Three of these cut the grass under a robotic mower. Each swings freely on a pivot beneath a spinning disc.

- Pivots: on a circle of 61.5 mm radius about the spindle, with a shoulder 5.5 mm in diameter that leaves 1.2 mm between disc and screw head
- The disc's radius is 75 mm; the blades must sweep a 180 mm circle
- 2,900 rpm, clockwise seen from above
- On striking a stone the blade must fold back under the disc; screw heads there fill the middle out to 17.5 mm radius
- Light, so that little energy is thrown at whatever it hits
- Wet grass and grit; the owner replaces it, so a long life between changes counts
- 60,000 a year, before spares

A thin flat blade is cheap to stamp and light to swing. I use 0.6 mm stainless 420, blanked and pierced, hardened to about 52 HRC and then ground.

It measures 35 x 18 mm. Two 5.8 mm holes sit 21 mm apart, loose on the 5.5 mm shoulder. From the pivot the blade reaches 28 mm, which puts its outer corners on the 90 mm radius. Folded inward it stops about 33 mm from the spindle, clear of the screw heads.

Both long edges are ground at 20°. Only the outer part of the leading edge does the cutting, so two edges and two holes give four fresh positions before the blade is scrap.

The blade weighs about 2.4 g. At 2,900 rpm it pulls on its pivot with 0.0024 × 0.072 × 304² = 16 N, only a few MPa across the hole. At about 22 m/s it carries some 0.6 J.

CAD program (build123d, mm):

```python
"""Blade. Two edges and two holes give four positions."""

import math
from build123d import *

BLADE_L, BLADE_W, BLADE_T, BLADE_HOLE, BLADE_HOLES, BLADE_BEVEL = 35, 18, 0.6, 5.8, 21, 20


def tan(degrees):
    return math.tan(math.radians(degrees))


def across(points, half, plane=Plane.XZ):
    """A profile drawn to both sides of its plane."""
    with BuildPart() as body:
        with BuildSketch(plane):
            with BuildLine():
                Polyline(*points, close=True)
            make_face()
        extrude(amount=half, both=True)
    return body.part


bevel = BLADE_T / tan(BLADE_BEVEL)
with BuildPart() as blade:
    add(across([(-BLADE_W / 2, 0), (BLADE_W / 2, 0), (BLADE_W / 2 - bevel, BLADE_T), (bevel - BLADE_W / 2, BLADE_T)], BLADE_L / 2, Plane.YZ))
    with GridLocations(BLADE_HOLES, 0, 2, 1):
        Hole(BLADE_HOLE / 2)

result = blade.part
```
